Rain and spray must not pass between a drone's canopy and the flat deck that it is lowered onto. Measured inward from the canopy's outline, whose corners lie at (186, 0), (183, 46), (126, 140), (70, 149) and (32, 181) mm from the centre, with mirror images and 12 mm radii, the deck's edge is 3 mm in, the canopy's inner wall is 2 mm in at deck level and leans inward by 3° as it rises, and the nearest screw posts begin 8 mm in. The seal stays on the deck when the canopy comes off for service, and 200 are needed a year.

The canopy slides down past the deck's edge, so the seal works sideways: it stands on the deck and the canopy's wall presses into it. A closed ring of self-adhesive foam does this, cut flat with a steel-rule die, which is a cheap tool for one scalloped outline.

The ring is 5 mm wide and 5 mm thick. Its outer edge lies 0.6 mm inside the outline and the wall about 2.1 mm inside, so the foam gives up some 1.5 mm, or 30% of its width. That closes small errors in a formed canopy.

The inner edge is 5.6 mm in, which leaves over 2 mm to the posts. The outer 2.4 mm overhangs the deck, and the remaining 2.6 mm is glued down.

The model, in FreeCAD:

```python
"""Gasket."""

import math
import FreeCAD as App
import Part
from FreeCAD import Vector

PLAN = [(186, 0), (183, 46), (126, 140), (70, 149), (32, 181)]  # a quarter of the canopy's outline at the deck
PLAN_CORNER = 12
GASKET_T, GASKET_INSETS = 5, (0.6, 5.6)


def both_sides(half):
    """Points on the +y side, and their mirror images back along the -y side."""
    return [*half, *[(x, -y) for x, y in reversed(half) if y]]


def plan_corners(inset):
    """The scalloped outline of canopy, gasket and deck, moved inward by inset: (x, y, radius) of each corner."""
    half = [*PLAN, *[(-x, y) for x, y in reversed(PLAN)]]
    corners, moved = [Vector(x, y, 0) for x, y in both_sides(half)], []
    for a, b, c in zip(corners[-1:] + corners, corners, corners[1:] + corners[:1]):
        n, m = (Vector(0, 0, 1).cross(v).normalize() for v in (b - a, c - b))
        corner = b + (n + m) * (inset / (1 + n.dot(m)))
        moved.append((corner.x, corner.y, PLAN_CORNER - math.copysign(1, n.cross(m).z) * inset))
    return moved


def plan(inset):
    """The outline moved inward by inset, as a face with rounded corners."""
    corners = plan_corners(inset)
    points = [Vector(x, y, 0) for x, y, _ in corners]
    arcs = []
    for i, (_, _, radius) in enumerate(corners):
        b = points[i]
        u = (points[i - 1] - b).normalize()
        w = (points[(i + 1) % len(points)] - b).normalize()
        half_angle = u.getAngle(w) / 2
        reach = radius / math.tan(half_angle)
        middle = b + (u + w).normalize() * (radius / math.sin(half_angle) - radius)
        arcs.append((b + u * reach, middle, b + w * reach))

    edges = []
    for arc, following in zip(arcs, arcs[1:] + arcs[:1]):
        edges.append(Part.Arc(*arc).toShape())
        edges.append(Part.LineSegment(arc[2], following[0]).toShape())
    return Part.Face(Part.Wire(edges))


outer = plan(GASKET_INSETS[0]).extrude(Vector(0, 0, GASKET_T))
inner = plan(GASKET_INSETS[1]).extrude(Vector(0, 0, GASKET_T))
gasket = outer.cut(inner)

result = gasket
Part.show(result)
```
